The fingers of a classroom robot's gripper end in pads, and this is the pad. It has to hold a smooth block of up to 30 g by friction alone.

Two cross-shaped axle ends stand down from the finger, 8 mm apart. Each is 4.7 mm across, with ribs of 1.83 mm along and across the line between the two, and reaches 7.8 mm below the plane where the pad begins, which is 0.2 mm under the finger. The axle ends must not stick out underneath.

Each finger presses with 0.42 N in normal use and 1.2 N when its servo stalls. It swings through 47 degrees as it closes, so the pad meets narrow and wide blocks at different angles. Pupils pull the pads off and push them on again, and nothing else may hold them. We make 10,000 a year.

Two pads at 0.42 N must carry 0.29 N, so friction has to reach 0.35. Hard plastic may not, and a soft TPE should, though it needs a test on real blocks. TPE also moulds quickly in a plain two-plate tool.

Because the angle of contact changes, a flat face would often touch with an edge. I put a round post of 7.9 mm on each axle, which offers the same surface at every angle, and join the two with a waist 5.2 mm wide. About 1.6 mm of soft material lies between axle and block. The posts' rims are rounded by 1.2 mm.

The pad and its holes are 8.2 mm high. A pad of 7.8 mm would only just reach the axle ends. Nothing stops it 0.2 mm under the finger, and when a pupil pushed it home, the ends would stick out by 0.1 to 0.2 mm. With 0.4 mm more underneath, the pad covers the ends by at least 0.2 mm even then. It holds by stretch: at their middle, the cross holes are 0.22 mm narrower than the ribs and 0.22 mm smaller across.

CAD program (build123d, mm):

```python
"""Finger pad, about the middle of the axle ends. They lie along z, and the plane where the pad begins is at z = 3.9."""

import functools
import math
from build123d import *

Z = Vector(0, 0, 1)
CUT = Mode.SUBTRACT
BOTH = (-1, 1)
P = 8
REACH = 7.8  # of the axle ends, from the plane where the pad begins
THICK = REACH + 0.4  # covers the ends even when the pad is pushed up to the finger, 0.2 higher
HALF = THICK / 2
AXLE_D, AXLE_RIB, CROSS_D, LEAD_IN = 4.7, 1.83, 4.85, 0.3
AXLE_GRIP = 0.02  # for cross holes in hard plastic; the soft pad has PAD_GRIP instead
DRAFT = 0.55
PAD_D, PAD_WAIST, PAD_EDGE, PAD_GRIP = 7.9, 5.2, 1.2, 0.22


def turned(*profile):
    """A solid of revolution about z from (radius, z) corners."""
    with BuildPart() as solid:
        with BuildSketch(Plane.XZ):
            Polygon(*profile, align=None)
        revolve(axis=Axis.Z)
    return solid.part


def drafted(sketch, root, tip, angle=DRAFT):
    """A prism along z that has the sketch's size at root and narrows toward tip."""
    with BuildPart() as solid:
        extrude(sketch, amount=abs(tip - root), dir=Z)
        if angle:
            draft(solid.faces().filter_by(Plane.XY, reverse=True), Plane.XY, angle)
    return (solid.part if tip > root else solid.part.mirror(Plane.XY)).moved(Pos(0, 0, root))


def oblong(x, y, r=0):
    """A rectangle between two x and two y, with corners of radius r."""
    with BuildSketch() as sketch:
        with Locations((sum(x) / 2, sum(y) / 2)):
            Rectangle(abs(x[1] - x[0]), abs(y[1] - y[0]))
        if r:
            fillet(sketch.vertices(), r)
    return sketch.sketch


def block(x, y, z, r=0, angle=DRAFT):
    """A drafted block; z is (root, tip), and r rounds its upright edges."""
    return drafted(oblong(x, y, r), *z, angle)


def post(d, root, tip, angle=DRAFT):
    """A round boss or core pin along z, d across at its root."""
    return turned((0, root), (d / 2, root), (d / 2 - abs(tip - root) * math.tan(math.radians(angle)), tip), (0, tip))


def span(half, middle=0):
    return middle - half, middle + half


def cross(rib=AXLE_RIB, d=AXLE_D):
    with BuildSketch() as sketch:
        Rectangle(2 * d, rib)
        Rectangle(rib, 2 * d)
        Circle(d / 2, mode=Mode.INTERSECT)
    return sketch.sketch


@functools.cache
def axle_hole(length=THICK, grip=AXLE_GRIP, d=CROSS_D):
    """A cross hole that is narrowest at its middle, with a lead-in at both ends."""
    with BuildPart() as hole:
        add(drafted(cross(AXLE_RIB - grip, d), 0, length / 2, -DRAFT))
        add(turned((0, length / 2 - AXLE_D / 4), (AXLE_RIB / 2 + 0.1, length / 2 - 2 * LEAD_IN), (AXLE_RIB / 2 + 0.1 + 2 * LEAD_IN, length / 2), (0, length / 2)))
        mirror(about=Plane.XY)
    return hole.part


with BuildPart() as pad:
    with GridLocations(P, 0, 2, 1):
        add([post(PAD_D, 0, s * HALF) for s in BOTH])
    fillet(pad.faces().filter_by(Plane.XY).edges(), PAD_EDGE)
    add([block(span(P / 2), span(PAD_WAIST / 2), (0, s * (HALF - PAD_EDGE))) for s in BOTH])
    with GridLocations(P, 0, 2, 1):
        add(axle_hole(grip=PAD_GRIP, d=AXLE_D - PAD_GRIP), mode=CUT)

result = pad.part.moved(Pos(0, 0, (REACH - THICK) / 2))  # all the extra height lies underneath
```
